Design the ground end of a telescope tripod's leg.

The leg tube is stainless, 18 mm outside, 0.8 mm wall, cut square. It has one 3.3 mm hole in one side, 8 mm above its end, for a 3.2 mm blind rivet that grips 1.5 to 3.5 mm. The leg leans 27 degrees from upright, and the tube can turn about its own axis when the user resets the height, so the part may face any way.

It stands on lawn, gravel, paving or a living-room floor, wet or dry, from -10 to 40 °C. Worst load is a person leaning on the tripod: 100 N along the leg together with 50 N sideways at the ground. Annual need is 90,000, three per tripod.

Because the tube can turn, the foot has to be round and touch the ground alike in every position. It ends in a ball of 3.6 mm radius on a slim cone, which finds a hold in grass and gravel. On a smooth floor the bare ball falls short: 100 N along the leg presses down with 89 N, and hard nylon, with a friction of about 0.3 dry and less wet, then holds only some 27 N of the 50 N sideways. It can also dent a wooden floor. So each foot has a push-on rubber cap for hard floors, round like the ball and 3 mm thick under it, with a bore 12 mm deep and 0.5 mm tighter across than the cone. The cone's sides slope by only 6 degrees, so the rubber's friction keeps the cap on, and it pulls off by hand for grass and gravel. EPDM of about 70 Shore A bears sun and frost. Rubber, at about 0.8, holds 71 N on a dry floor; its hold on wet tiles is still to be tried.

Glass-filled nylon suits the wet and the load. The tube stands on the floor of a 16 mm deep socket, so the leg's push does not pass through the rivet. Socket wall and tube together make a grip of 3.3 mm, inside the rivet's range, and a shallow flat seats its head.

The cone is cored from the socket side, which keeps the walls near 2.5 mm and avoids sinks. The 50 N sideways bends the hollow cone with about 9 MPa at its worst section, and with about 11 MPa when the cap's 3 mm of rubber lengthens the lever, far below what the material carries. Only the rivet hole needs a side pin in the mould.

The model, in CadQuery:

```python
"""Foot and its rubber cap. z runs up the leg's axis from the hinge at its top, so the tube's end lies at z = -1197; the rivet is on the -x side."""

from math import radians, tan
import cadquery as cq

LOWER_D = 18
TUBE_WALL = 0.8
LOWER_END = -1197
FOOT_RIVET = -1189
RIVET_HOLE = 3.3
RIVET_SEAT = 7.2
RIVET_GRIP = 3.3
FOOT_TOP, TIP_Z, TIP_R = -1181, -1220, 3.6
CONE_R = 5.6  # at the cone's upper end
CAP_T, CAP_DEPTH, CAP_SQUEEZE = 3, 12, 0.5  # the bore is tighter than the cone by the squeeze, across


def turned(*corners):
    return cq.Workplane("XZ").polyline(corners).close().revolve(360, (0, 0, 0), (0, 1, 0))


def rivet_hole(tube_d, z):
    seat = cq.Workplane("YZ", origin=(TUBE_WALL - tube_d / 2 - RIVET_GRIP, 0, z))
    return seat.circle(RIVET_HOLE / 2).extrude(RIVET_GRIP).union(seat.circle(RIVET_SEAT / 2).extrude(-1))


def make_foot():
    foot = (
        turned((0, FOOT_TOP), (11.8, FOOT_TOP), (11.5, LOWER_END - 1.5), (CONE_R, LOWER_END - 4), (TIP_R, TIP_Z), (0, TIP_Z))
        .edges(cq.selectors.NearestToPointSelector((0, 0, LOWER_END - 1.5)))
        .fillet(1.5)
        .edges(cq.selectors.NearestToPointSelector((0, 0, LOWER_END - 4)))
        .fillet(2)
        .union(cq.Workplane(origin=(0, 0, TIP_Z)).sphere(TIP_R))
    )
    socket_r = (LOWER_D + 0.4) / 2
    core_r = 6.4 / 2
    bore = turned(
        (0, FOOT_TOP),
        (socket_r, FOOT_TOP),
        (socket_r - (FOOT_TOP - LOWER_END) * tan(radians(0.5)), LOWER_END),
        (core_r, LOWER_END),
        (core_r - 22 * tan(radians(5)), LOWER_END - 22),
        (0, LOWER_END - 22),
    )
    return foot.cut(bore).cut(rivet_hole(LOWER_D, FOOT_RIVET))


def cap_form(r):
    """A ball of radius r under a cone that widens like the foot's, up to the cap's rim."""
    z = TIP_Z - CAP_SQUEEZE / 2
    rim = TIP_Z - TIP_R + CAP_DEPTH
    wider = (rim - TIP_Z) * (CONE_R - TIP_R) / (LOWER_END - 4 - TIP_Z)
    return turned((0, rim), (r + wider, rim), (r, z), (0, z)).union(cq.Workplane(origin=(0, 0, z)).sphere(r))


def make_cap():
    """The rubber cap for hard floors, as moulded; it stretches over the cone."""
    bore_r = TIP_R - CAP_SQUEEZE / 2
    return cap_form(bore_r + CAP_T).cut(cap_form(bore_r))


# the cap is a piece of its own, drawn where it sits on the foot
cap = make_cap()
result = make_foot()
```
